- The belly, chin and battery housing of a six-legged robot; 50 a year, indoors, dusty.
- Datum: centre of the seam with the upper shell; −y forward, z up, mm.
- Upper shell: 1 mm wall on the octagon (±35, −74), (±58, −32), (±58, 80), (±45, 95). The two must locate each other.
- Upper chassis plate: underside at z 2.5, M2.5 screws from below at (±49, −26), (±47, 77).
- Lower chassis plate: top at z −42, with an arm 7 wide out to each drum's axis. Six spacers, 4.5 diameter, join it to the upper plate at (±15, −2), (±15, 27), (±15, 56).
- Six leg drums, 23.6 diameter, turn at (±24, −33), (±45, −3), (±40, 37), with tops at z −6.
- Battery 15 x 105 x 34 on edge, centred at y 15.5, bottom at z −42.6, loaded from below. Its two plugs stand on top at the rear, 8.1 high in all, from y 54 to 66. A 2 mm foam pad above it is squeezed to 1.4.
- Range sensor board 13 x 18 x 1, front at y −63.2, z −39, behind a bezel with a 10 mm spigot.
- Microphone, 6 diameter, at x 12.1, z −32.5.
- The chassis carries the leg loads.

Belly, chin and keel are one piece, so no joints open between them. The shape has undercuts everywhere and only 50 are needed, so it is sintered in PA12 with 1 mm walls and dyed black.

Each drum gets a 25 mm opening, 0.7 mm clear all round, with a flared mouth and a collar inside to stiffen the thin floor. The middle and rear openings run out through the sloping sides, where they have neither; over each middle one, 5.3 mm of side wall is left below the seam. The front openings leave 23 mm between them, so the keel narrows to 21 mm there and widens behind.

The battery's well is 16 mm wide. Its roof, 1.4 mm thick, stands on three pairs of posts, and ribs tie the middle and rear pairs to the keel. The foam presses against this roof.

Four towers rise to the upper plate and take the screws, with a 2.5 mm floor under the plate. A lip 2 mm high, with 0.25 mm of play, locates the upper shell. In the chin, printed guides place the sensor board and a ring places the microphone, with 0.2 and 0.15 mm of play a side. Both are glued in, so neither needs a screw.

The model, in build123d:

```python
"""Lower shell. Belly, chin, and the keel that holds the battery."""

import math
from build123d import *

HIP_Z = -44  # hip pitch axes below the seam
YAW_AXES = {"front": (24, -33), "middle": (45, -3), "rear": (40, 37)}
WALL = 1
PLAN = [(35, -74), (58, -32), (58, 80), (45, 95)]  # half of the octagon at the seam
FRONT, REAR = PLAN[0][1], PLAN[-1][1]
LOWER_FACETS = [(-19, 16, 13, 13, 13, 13), (-11, 8, 4, 3, 3, 3), (0, 0, 0, 0, 0, 0)]
BELLY_Z = LOWER_FACETS[0][0]
LIP_H, LIP_PLAY = 2, 0.25
GLUE_GAP = 0.2  # a side, in sintered seats
SHELL_SCREWS = [(49, -26), (47, 77)]
CHIN_Y, CHIN_EDGE_R = -66, 2.5
CHIN_FRONT = [(16, -52), (21, -44), (21, -9)]  # half outline: x, z
CHIN_PLAN = [(21, CHIN_Y), (21, -55.5), (9, -44)]
CHIN_BROW = [(CHIN_Y, -21), (-54, -9)]  # the bevel along its top: y, z
BEZEL_Z, CHIN_SLOT, CHIN_SLOT_Z = -39, (16, 1), -27
CHIN_HOLES, CHIN_HOLE_D = [(11, -32.5), (13.2, -32.5), (-10.5, -31)], 1.1
MIC_AT, MIC_D, MIC_T = (12.1, -32.5), 6, 2.7
RANGE_BOARD, RANGE_GAP = (13, 18, 1), 1.8
KEEL_PLAN = [(10.5, -48), (10.5, -17), (19.5, -8), (19.5, 68), (12, 75)]
PLATE_T = 2
LOWER_PLATE_TOP = -42
SPACER_L = 44.5
UPPER_PLATE_Z = LOWER_PLATE_TOP + SPACER_L
BATTERY = (15, 105, 34)
BATTERY_Y = 15.5
WELL_HALF = 8
WELL_ENDS = (-37.5, 71.5)
PAD, PAD_SQUEEZE = (12, 70, 2), 0.6
BEZEL_SPIGOT = 10
DRUM_R = 11.8
DRUM_Z = (19, 38)
DRUM_PLAY = 0.7
DRUM_LEAD_IN = 1
M25_COARSE = 3.1
UP = (Align.CENTER, Align.CENTER, Align.MIN)
DOWN = (Align.CENTER, Align.CENTER, Align.MAX)


def both(half):
    """A half outline or a list of places, with its mirror image across x = 0."""
    return [*half, *[(-x, y) for x, y in reversed(half)]]


def across(y):
    """A sketch plane square to y, with x and z as they are. Extruding goes toward -y."""
    return Plane.XZ.offset(-y)


YAW_POINTS = both(list(YAW_AXES.values()))


def plan_at(*steps):
    """The octagon with its faces moved in by these amounts."""
    ring, lines = [(0, FRONT), *PLAN, (0, REAR)], []
    for a, b, step in zip(ring, ring[1:], steps):
        n = Vector(b[1] - a[1], a[0] - b[0]).normalized()
        lines.append((n.X, n.Y, n.X * a[0] + n.Y * a[1] - step))
    return both([((c * e - b * f) / (a * e - b * d), (a * f - c * d) / (a * e - b * d)) for (a, b, c), (d, e, f) in zip(lines, lines[1:])])


def faceted(rows, wall=0, rise=0):
    with BuildPart() as block:
        for z, *steps in rows:
            with BuildSketch(Plane.XY.offset(z + rise)):
                Polygon(*plan_at(*[step + wall for step in steps]), align=None)
        loft(ruled=True)
    return block.part


def chin_form(wall):
    with BuildPart() as chin:
        with BuildSketch(across(CHIN_PLAN[-1][1])):
            Polygon(*both(CHIN_FRONT), align=None)
            if wall:
                offset(amount=-wall, kind=Kind.INTERSECTION)
        extrude(amount=CHIN_PLAN[-1][1] - CHIN_Y)
        with BuildSketch():
            Polygon(*both(CHIN_PLAN), align=None)
            if wall:
                offset(amount=-wall, kind=Kind.INTERSECTION)
        extrude(amount=CHIN_FRONT[0][1], mode=Mode.INTERSECT)
        with BuildSketch(Plane.YZ):
            Polygon(*[(y, z - 1.4 * wall) for y, z in CHIN_BROW], (CHIN_Y, 0), align=None)
        extrude(amount=CHIN_PLAN[0][0], both=True, mode=Mode.SUBTRACT)
        fillet(chin.edges().filter_by(lambda edge: edge.center().Y < CHIN_PLAN[1][1] - 3), CHIN_EDGE_R - wall)
    return chin.part


BATTERY_Z = LOWER_PLATE_TOP - PLATE_T + PAD[2] - PAD_SQUEEZE
WELL_TOP = BATTERY_Z + BATTERY[2] + PAD[2] - PAD_SQUEEZE
SHELL_BOSS_FLOOR = 2.5

drum_top, well_l = HIP_Z + DRUM_Z[1] + DRUM_PLAY, WELL_ENDS[1] - WELL_ENDS[0]
with BuildPart() as room:
    add(faceted(LOWER_FACETS, WALL, WALL / 2))
    split(bisect_by=Plane.XY.offset(BELLY_Z + WALL))
with BuildPart() as inside:  # collars round the drums and the screws' towers
    with Locations(*[(x, y, BELLY_Z) for x, y in YAW_POINTS]):
        Cylinder(DRUM_R + DRUM_PLAY + 1.3, 2.8, align=UP)
    with Locations(*[(x, y, BELLY_Z) for x, y in both(SHELL_SCREWS)]):
        Cylinder(3.9, -BELLY_Z, align=UP)
    add(faceted(LOWER_FACETS, WALL / 2, WALL / 4), mode=Mode.INTERSECT)
with BuildPart() as shell:
    add(faceted(LOWER_FACETS))
    add(chin_form(0))
    with BuildSketch(Plane.XY.offset(LOWER_PLATE_TOP)):
        Polygon(*both(KEEL_PLAN), align=None)
    extrude(amount=BELLY_Z - LOWER_PLATE_TOP)
    add(room.part, mode=Mode.SUBTRACT)
    add(chin_form(WALL), mode=Mode.SUBTRACT)
    with BuildSketch(Plane.XY.offset(LOWER_PLATE_TOP)):
        Polygon(*both([(KEEL_PLAN[0][0], WELL_ENDS[0] - WALL), *KEEL_PLAN[1:]]), align=None)
        offset(amount=-WALL, kind=Kind.INTERSECTION)
    extrude(amount=BELLY_Z + 2 * WALL - LOWER_PLATE_TOP, mode=Mode.SUBTRACT)
    with Locations((0, CHIN_PLAN[-1][1], LOWER_PLATE_TOP)):  # hollow ahead of the battery's front wall
        Box(2 * (KEEL_PLAN[0][0] - WALL), WELL_ENDS[0] - WALL - CHIN_PLAN[-1][1], BELLY_Z + 2 * WALL - LOWER_PLATE_TOP,
            align=(Align.CENTER, Align.MIN, Align.MIN), mode=Mode.SUBTRACT)
    add(inside.part)
    with Locations(*[(x, y, 0) for x, y in both(SHELL_SCREWS)]):
        with Locations((0, 0, -1)):
            Cylinder(3.9, UPPER_PLATE_Z + 1, align=UP)
    with BuildSketch(Plane.XY.offset(-1.2)):  # lip that locates the upper shell
        Polygon(*plan_at(1.3, 1, 0.8, 0.8, 0.8), align=None)
        Polygon(*plan_at(*[WALL + LIP_PLAY + 1] * 5), align=None, mode=Mode.SUBTRACT)
    extrude(amount=1.2)
    with BuildSketch():
        Polygon(*plan_at(*[WALL + LIP_PLAY] * 5), align=None)
        Polygon(*plan_at(*[WALL + LIP_PLAY + 1] * 5), align=None, mode=Mode.SUBTRACT)
    extrude(amount=LIP_H)
    with BuildSketch(Plane.XY.offset(WELL_TOP)):  # roof of the battery's well, on three pairs of posts
        with Locations((0, BATTERY_Y)):
            Rectangle(2 * WELL_HALF, PAD[1] + 2)
    extrude(amount=1.4)
    with Locations(*[(s * (WELL_HALF + 1), BATTERY_Y + k * (PAD[1] / 2 - 1), LOWER_PLATE_TOP) for s in (1, -1) for k in (-1, 0, 1)]):
        Box(2, 4, WELL_TOP + 1.4 - LOWER_PLATE_TOP, align=UP)
    for y, s in [(BATTERY_Y + k * (PAD[1] / 2 - 1), s) for k in (0, 1) for s in (1, -1)]:  # ribs from the posts to the keel
        with BuildSketch(across(y)):
            Polygon(*[(s * x, z) for x, z in ((WELL_HALF + 1, LOWER_PLATE_TOP), (KEEL_PLAN[2][0] - 0.5, LOWER_PLATE_TOP), (KEEL_PLAN[2][0] - 0.5, BELLY_Z + WALL),
                                              (WELL_HALF + 1, WELL_TOP))][::s], align=None)
        extrude(amount=WALL / 2, both=True)
    for x, y in YAW_POINTS:  # buttresses on the lower plate's arms
        if y > KEEL_PLAN[2][1]:
            root, end = KEEL_PLAN[2][0] - 0.5, abs(x) - DRUM_R - 1.5
            with Locations((math.copysign(root + end, x) / 2, y, LOWER_PLATE_TOP)):
                Box(end - root, 1.4, BELLY_Z - LOWER_PLATE_TOP, align=UP)
    with Locations((0, sum(WELL_ENDS) / 2, WELL_TOP)):
        Box(2 * WELL_HALF, well_l, WELL_TOP - LOWER_PLATE_TOP, align=DOWN, mode=Mode.SUBTRACT)
    with Locations(*[(x, y, drum_top) for x, y in YAW_POINTS]):
        Cylinder(DRUM_R + DRUM_PLAY, drum_top - BELLY_Z + 0.5, align=DOWN, mode=Mode.SUBTRACT)
    with Locations(*[(x, y, BELLY_Z) for x, y in YAW_POINTS]):
        Cone(DRUM_R + DRUM_PLAY + DRUM_LEAD_IN, DRUM_R + DRUM_PLAY - 0.1, DRUM_LEAD_IN + 0.1, align=UP, mode=Mode.SUBTRACT)
    with Locations(*[(x, y, UPPER_PLATE_Z) for x, y in both(SHELL_SCREWS)]):
        Cylinder(M25_COARSE / 2, SHELL_BOSS_FLOOR, align=DOWN, mode=Mode.SUBTRACT)
        with Locations((0, 0, -SHELL_BOSS_FLOOR)):
            Cylinder(2.8, 30, align=DOWN, mode=Mode.SUBTRACT)
    with BuildSketch(across(CHIN_Y + WALL)):  # guides for the range sensor
        with Locations((0, BEZEL_Z - 1)):
            Rectangle(RANGE_BOARD[0] + 2.6, RANGE_BOARD[1] / 2 + 0.2, align=(Align.CENTER, Align.MAX))
        with Locations((0, BEZEL_Z + 1)):
            Rectangle(RANGE_BOARD[0] - 2, RANGE_BOARD[1] + 2, mode=Mode.SUBTRACT)
    extrude(amount=-(RANGE_GAP + RANGE_BOARD[2] + 1.2))
    with Locations((0, CHIN_Y + WALL + RANGE_GAP, BEZEL_Z - RANGE_BOARD[1] / 2)):
        Box(RANGE_BOARD[0] + 2 * GLUE_GAP, RANGE_BOARD[2] + 0.3, RANGE_BOARD[1] + 1, align=(Align.CENTER, Align.MIN, Align.MIN), mode=Mode.SUBTRACT)
    with BuildSketch(across(CHIN_Y + WALL)):  # seat of the microphone
        with Locations(MIC_AT):
            Circle(MIC_D / 2 + 1.1)
            Circle(MIC_D / 2 + 0.15, mode=Mode.SUBTRACT)
    extrude(amount=-MIC_T)
    with BuildSketch(across(CHIN_Y)):
        with Locations((0, BEZEL_Z)):
            Circle(BEZEL_SPIGOT / 2 + 0.15)
        with Locations((0, CHIN_SLOT_Z)):
            SlotOverall(*CHIN_SLOT)
        with Locations(*CHIN_HOLES):
            Circle(CHIN_HOLE_D / 2)
    extrude(amount=-WALL, mode=Mode.SUBTRACT)

result = shell.part
```
